Four rods hold a cable drum together and keep its core central; 2,400 are needed a year. The core is a rolled steel cylinder, 130 mm long and 192.6 mm inside, standing between two flanges. Outside each 1 mm flange lies a 2.5 mm plate. Flanges and plates have holes of 6 and 5.5 mm at four places on a 91 mm radius from the drum's axis, and the rods stand between them, inside the core. The stack must grip the core's ends firmly, because the wound cable pushes the flanges apart and 22.5 N·m passes through the drum.

Gripping the core means the rods must never touch both flanges before the core does. Each rod is therefore 129.5 mm long, half a millimetre shorter than the core, and the end screws pull the flanges onto the core's edges.

The diameter follows from centring. At 91 mm radius a 10 mm rod reaches out to 96 mm, and the core's inside is at 96.3 mm. That leaves 0.3 mm at each rod, and 0.3 / cos 45° = 0.42 mm in the direction midway between two rods. Four rods thus hold the core central within 0.42 mm plus the screws' play in their holes, with no separate locating ring.

Each end has an M5 thread 11 mm deep. An M5 x 12 screw passes 3.5 mm of sheet and the small gap, which leaves about 8 mm in the thread, enough for aluminium. The wall round the thread is 2.5 mm. Aluminium 6061 bar keeps the drum light and needs no coating inside it. Turning, facing and tapping finish the part, and the 0.5 mm end chamfers help it into place.

The part in build123d (millimetres):

```python
"""Tie rod. Centres the core and takes the flanges' screws"""

from build123d import *

CORE_W = 130
TIE_D = 10
TIE_L = CORE_W - 0.5  # short, so that the screws clamp the core between the flanges
PITCH = {2: 0.4, 3: 0.5, 4: 0.7, 5: 0.8, 6: 1, 8: 1.25, 10: 1.5}
CUT = Mode.SUBTRACT


def outline(points, plane=Plane.XY):
    """A closed outline through (x, y); a third number rounds that corner, or chamfers it if negative."""
    with BuildSketch(plane, mode=Mode.PRIVATE) as sketch:
        Polygon(*[p[:2] for p in points], align=None)
        for x, y, size in (p for p in points if len(p) > 2 and p[2]):
            corner = sketch.vertices().sort_by_distance((x, y, 0))[0]
            fillet(corner, size) if size > 0 else chamfer(corner, -size)
    return sketch.sketch


def profile(*points):
    """The half section of a round piece, as (diameter, z) with the corners of outline()."""
    return outline([(d / 2, *rest) for d, *rest in points], Plane.XZ)


def ring(outer, inner, z0, z1, edge=0):
    return profile((inner, z0), (outer, z0, edge), (outer, z1, edge), (inner, z1))


def tapped(d, depth):
    """A blind tapped hole down from z = 0, drilled three pitches deeper than its thread."""
    core, bottom = d - PITCH[d], depth + 3 * PITCH[d]
    with BuildPart(mode=Mode.PRIVATE) as hole:
        revolve(profile((0, 0), (d, 0), (d, -depth), (core, -depth), (core, -bottom), (0, -bottom - 0.3 * core)), Axis.Z)
    return hole.part


with BuildPart() as rod:
    revolve(ring(TIE_D, 0, -TIE_L / 2, TIE_L / 2, -0.5), Axis.Z)
    with Locations(Pos(Z=TIE_L / 2), Rot(X=180) * Pos(Z=TIE_L / 2)):
        add(tapped(5, 11), mode=CUT)

result = rod.part
```
